We need the front panel of a delivery robot's tower; 1,000 a year. It hides the frame and continues the skin of its neighbours. Measure x forward from the drive axle, y from the centre plane, z from the floor.

The skin is crowned with a 460 mm radius in plan. It leans back 7.5 degrees from x 199 at z 367 to x 129 at z 900, and flares 8 mm further forward at the foot, fading out at z 470. Its vertical corners have a 39 mm radius, 20 at the foot.

Neighbours: a trim with its top at z 367; light strips whose edges stand at y ±149.3; above, a collar of radius 89.8 about y 0, z 884, whose arms have their lower edges on lines through y ±79, z 863.2 and y ±149, z 871.2, and run into the round part with a 14 mm radius. Two parts hold the panel from behind: a rail along its foot, within y ±100 and from z 369 to 379, with pins in the tower's floor, and round the collar a flange of 102 mm radius, screwed to the tower's roof.

It carries no structure, only knocks and daily wiping. Tooling money is tight.

A large, gently curved skin without structural load suits vacuum forming. I use 3 mm ABS sheet over a one-sided tool, which costs far less than a steel mould for a panel about 500 mm tall.

The panel ends at y ±149, less than half way round the corners. There are no steep side walls, so it lifts forward off its tool.

Forming leaves a rough rim, so a router cuts the whole outline. It leaves 0.3 mm to the strips and to the trim, and a round bay of 90 mm radius for the collar, 0.2 mm clear for glue. The two tips where the bay meets the upper edge are rounded to 14 mm.

The sheet has one wall throughout, with no bosses or holes. Anything that holds it is glued to the back, which also keeps the painted silver face free of screws and sink marks.

The part in CadQuery (millimetres):

```python
"""Front."""

import math
import cadquery as cq

WALL, SEAM = 3, 0.3  # wall of the covers, gap between two covers
FAR = 1200
FOOT_Z, FLARE_Z, HEAD_Z = 367, 470, 900
REAR_X, HEAD_FRONT, FRONT_LEAN, HALF_WIDTH = -192, 129, 7.5, 171.5
FLARE_FRONT, FLARE_SIDE = 8, 8.5
SIDE_R, SIDE_X, REAR_R, FRONT_R, FRONT_CORNER, FOOT_CORNER, REAR_CORNER = 1500, -75, 900, 460, 39, 20, 42
FRONT_HALF = 149
COLLAR_Z, COLLAR_R, CHIN_R, COLLAR_EDGE_Z, COLLAR_BLEND = 884, 90, 79, (863, 871), 14


def tan(degrees):
    return math.tan(math.radians(degrees))


def plan(z, rear, front, half, corner, wall=0.0):
    """Level outline: crowned front, sides and back, with round corners."""
    def meet(a, ra, b, rb, way):
        d, u = (b - a).Length, (b - a).normalized()
        along = (ra * ra - rb * rb + d * d) / (2 * d)
        return a + u * along + cq.Vector(-u.y, u.x) * (way * math.sqrt(ra * ra - along * along))

    def arc(centre, p, q):
        return p, centre + ((p + q) * 0.5 - centre).normalized() * (p - centre).Length, q

    side, nose, tail = cq.Vector(SIDE_X, half - SIDE_R), cq.Vector(front - FRONT_R, 0), cq.Vector(rear + REAR_R, 0)
    a = meet(side, SIDE_R - corner, nose, FRONT_R - corner, -1)
    b = meet(side, SIDE_R - REAR_CORNER, tail, REAR_R - REAR_CORNER, 1)
    p = [
        c + (c - big).normalized() * (r - wall)
        for c, big, r in ((a, nose, corner), (a, side, corner), (b, side, REAR_CORNER), (b, tail, REAR_CORNER))
    ]
    left = [arc(a, p[0], p[1]), arc(side, p[1], p[2]), arc(b, p[2], p[3])]
    right = [[cq.Vector(v.x, -v.y) for v in points[::-1]] for points in left[::-1]]
    arcs = [arc(nose, right[-1][-1], p[0]), *left, arc(tail, p[3], right[0][0]), *right]
    return cq.Wire.assembleEdges(
        [cq.Edge.makeThreePointArc(*(v + cq.Vector(0, 0, z) for v in points)) for points in arcs]
    )


def tower_row(z):
    flare = (max(FLARE_Z - z, 0) / (FLARE_Z - FOOT_Z)) ** 2
    return (
        REAR_X,
        HEAD_FRONT + (HEAD_Z - z) * tan(FRONT_LEAN) + FLARE_FRONT * flare,
        HALF_WIDTH + FLARE_SIDE * flare,
        FRONT_CORNER + (FOOT_CORNER - FRONT_CORNER) * flare,
    )


def tower(wall=0.0):
    sections = [plan(z, *tower_row(z), wall) for z in range(340, 1000, 40)]
    return cq.Workplane(obj=cq.Solid.makeLoft(sections))


# Trim outline, as seen along the pull
low = FOOT_Z + SEAM
collar = cq.Workplane("YZ").center(0, COLLAR_Z).circle(COLLAR_R).extrude(FAR)
outline = (
    cq.Workplane("YZ")
    .polyline([
        (-FRONT_HALF, low),
        (FRONT_HALF, low),
        (FRONT_HALF, COLLAR_EDGE_Z[1]),
        (CHIN_R, COLLAR_EDGE_Z[0]),
        (-CHIN_R, COLLAR_EDGE_Z[0]),
        (-FRONT_HALF, COLLAR_EDGE_Z[1]),
    ])
    .close()
    .extrude(FAR)
    .cut(collar)
    .edges("|X")
    .filter(lambda e: abs(e.Center().y) < COLLAR_R)
    .fillet(COLLAR_BLEND)
)

result = tower().intersect(outline).cut(tower(WALL))
```
